- Job: close the underside of a waterproof servo, carry its circuit board's free end and let the lead out.
- Datum: centre of the underside, x toward the motor.
- Metal case above: 40 x 20 mm, lower edge at z = 11.75. Inside a 0.4 mm lip its face is recessed by 0.7 mm. Its end rooms are open over y = ±5.6 out to x = ±18.6.
- A seal cord, 0.5 wide and 0.95 high, lies inside that lip and needs about a fifth of squeeze.
- Motor: 17.0 mm across at x = 9.25, down to z = 3.5.
- Board: 15 mm wide and 0.8 thick, underside at z = 2.5, ends at x = ±17.9. Beyond x = ±13.5 it is only 6.6 mm wide.
- Lead: a rubber neck, 6.3 x 3.2 mm free, leaves at x = -20, z = 10.3.
- Four 2 x 32 screws at x = ±17.5, y = ±7.5, heads 3.8 x 1.7 mm, tips at z = 33 to 35. Water must not follow them.
- Nothing may stand below z = 0. 20,000 a year.

A tub in PA6-GF30 from a plain two-plate mould, parted at the rim. Its walls are 1.6 mm, hollowed to a radius of 8.8 mm beside the motor, which would otherwise touch them.

A tongue rises 0.75 mm above the seam, 1.1 mm in from the outside. It bears on the metal case and, but for short gaps beside the motor and at the lead, forms the inner wall of the seal's groove, 0.7 mm wide. The 0.95 mm cord is squeezed by 0.2. Four tabs reach higher, into the end rooms, and locate the cover with 0.1 mm of play.

Corner notches 2.2 mm high take the screw heads clear of the underside. Each has a seat 3.2 mm across and 0.4 deep for an O-ring under the head. The steps over the notches end at z = 3.1, still 0.4 mm below the motor.

Two ledges hold the board's lead end at 2.5 mm. The lead's notch, 6.0 mm wide, is open at the top, so the rubber drops in and the metal case closes it.

The part in CadQuery (millimetres):

```python
"""Bottom cover."""

import math
import cadquery as cq

case_l, case_w, case_r = 40.0, 20.0, 1.5
seam_low = 11.7
seam_gap = 0.05  # the screws clamp the tongue, not the middle case's thin lip
wall = 1.2
draft, steep = 0.6, 3.0  # degrees, on walls and on low steps
edge_r, lead_in, inner_r = 0.4, 0.3, 0.3
screw_x = 17.5
screw_y = 7.5
screw_hole = 2.1
screw_places = [(sx * screw_x, sy * screw_y) for sx in (-1, 1) for sy in (-1, 1)]
case_corners = [(sx * case_l / 2, sy * case_w / 2) for sx in (-1, 1) for sy in (-1, 1)]
output_x = -10.0
last_centres = 10.75
first_centres = 8.5
centre_x = output_x + last_centres
motor_x = centre_x + first_centres
sleeve_z = seam_low + seam_gap
sleeve_wall, sleeve_lip, recess_h = 1.4, 0.4, 0.7
channel_y = 5.6
gland_w = 0.7  # the gasket's groove, between the middle case's lip and the tongue
tongue_inset, tongue_h = sleeve_lip + gland_w, recess_h + seam_gap
notch, notch_h, notch_r = 4.9, 2.2, 2.0
tub_wall, tub_floor, scallop_r, scallop_w = 1.6, 1.0, 8.8, 4.6  # the side walls are hollowed round the motor
notch_wall = 0.9  # keeps the steps over the notches 0.4 under the motor
seal_d = 3.2
seal_h = 0.4
post_r, tab_w, tab_h, tab_t, tab_play = 2.0, 0.9, 1.8, 1.6, 0.1
ledge_l, ledge_w, ledge_y = 4.0, 1.0, 2.0  # under the board's lead end
lead_z = 10.3
neck_w = 6.0
neck_h = 2 * (sleeve_z - lead_z)
deck_z = 24.5
motor_l = 21.0
pip_h = 0.2
board_t = 0.8
board_z = deck_z - motor_l - pip_h - board_t


def level(z):
    return cq.Workplane("XY", origin=(0, 0, z))


def lean(height, angle=draft):
    return height * math.tan(math.radians(angle))


def case_outline(inset=0.0):
    return (
        cq.Sketch()
        .rect(case_l - 2 * inset, case_w - 2 * inset)
        .vertices()
        .fillet(max(case_r - inset, 0.3))
        .reset()
    )


def corner_outline(length, width, radius):
    """Rounded rectangles that reach length and width inwards from the case's corners."""
    return (
        cq.Sketch()
        .push(case_corners)
        .rect(2 * length, 2 * width)
        .reset()
        .vertices()
        .fillet(radius)
        .reset()
    )


def drafted(outline, top, height):
    """A solid from top downwards, its outline inset by the draft at the low end."""
    low_end = outline(lean(height)).moved(cq.Location((0, 0, -height)))
    return level(top).placeSketch(outline(0.0), low_end).loft()


def bottom_cover_skin():
    notches = level(0).placeSketch(corner_outline(notch, notch, notch_r)).extrude(notch_h, taper=steep)
    seals = level(notch_h).pushPoints(screw_places).circle(seal_d / 2).extrude(seal_h)
    return (
        drafted(case_outline, seam_low, seam_low)
        .cut(notches)
        .faces("<Z")
        .edges()
        .fillet(edge_r)
        .cut(seals)
    )


tab_x, tab_y, tongue_z = case_l / 2 - sleeve_wall - tab_play, channel_y - tab_play, seam_low + tongue_h


def room_outline(inset=0.0):
    """The room between the screw posts and the ribs that carry the locating tabs."""
    posts = corner_outline(
        case_l / 2 - screw_x + post_r + inset,
        case_w / 2 - screw_y + post_r + inset,
        post_r + inset,
    )
    return (
        case_outline(tub_wall + inset)
        .push([(motor_x, 0)])
        .circle(scallop_r - inset)
        .reset()
        .clean()
        .face(posts, mode="s")
        .push(case_corners)
        .rect(
            case_l - 2 * (tab_x - tab_t) + 2 * inset,
            case_w - 2 * (tab_y - tab_w) + 2 * inset,
            mode="s",
        )
        .reset()
        .clean()
    )


# steps over the corner notches, and ledges for the board
steps = (
    level(0)
    .placeSketch(corner_outline(notch + notch_wall, notch + notch_wall, notch_r + notch_wall))
    .extrude(notch_h + notch_wall, taper=steep)
)
ledges = (
    level(0)
    .pushPoints([(-case_l / 2, side * ledge_y) for side in (-1, 1)])
    .rect(2 * ledge_l, ledge_w)
    .extrude(board_z)
)
room = (
    drafted(room_outline, tongue_z, tongue_z - tub_floor)
    .cut(steps)
    .faces("<Z")
    .edges()
    .fillet(inner_r)
    .cut(ledges)
)

# the tongue, which seats in the middle case and is the inner wall of the gasket's groove
tongue = level(seam_low).placeSketch(case_outline(tongue_inset)).extrude(tongue_h)
cover = (
    bottom_cover_skin()
    .union(tongue)
    .faces(">Z")
    .edges()
    .chamfer(0.15)
    .cut(room)
    .cut(
        cq.Workplane(origin=(motor_x, 0, seam_low))
        .box(scallop_w, case_w, tongue_h, centered=(True, True, False))
    )
)

# tabs that enter the middle case
tabs = (
    level(tongue_z)
    .rarray(2 * tab_x - tab_t, 2 * tab_y - tab_w, 2, 2)
    .rect(tab_t, tab_w)
    .extrude(tab_h - tongue_h)
)
cover = (
    cover.union(tabs)
    .edges(">Z")
    .filter(
        lambda e: abs(abs(e.Center().x) - tab_x) < 1e-3
        or abs(abs(e.Center().y) - tab_y) < 1e-3
    )
    .chamfer(lead_in)
)

# grommet notch and screw holes
neck = (
    cq.Workplane(origin=(-case_l / 2, 0, lead_z - neck_h / 2))
    .box(4 * wall, neck_w, 2 * neck_h, centered=(True, True, False))
)
screw_holes = (
    level(notch_h)
    .pushPoints(screw_places)
    .circle(screw_hole / 2)
    .extrude(tongue_z - notch_h, taper=-draft)
)

result = cover.cut(neck).cut(screw_holes)
```
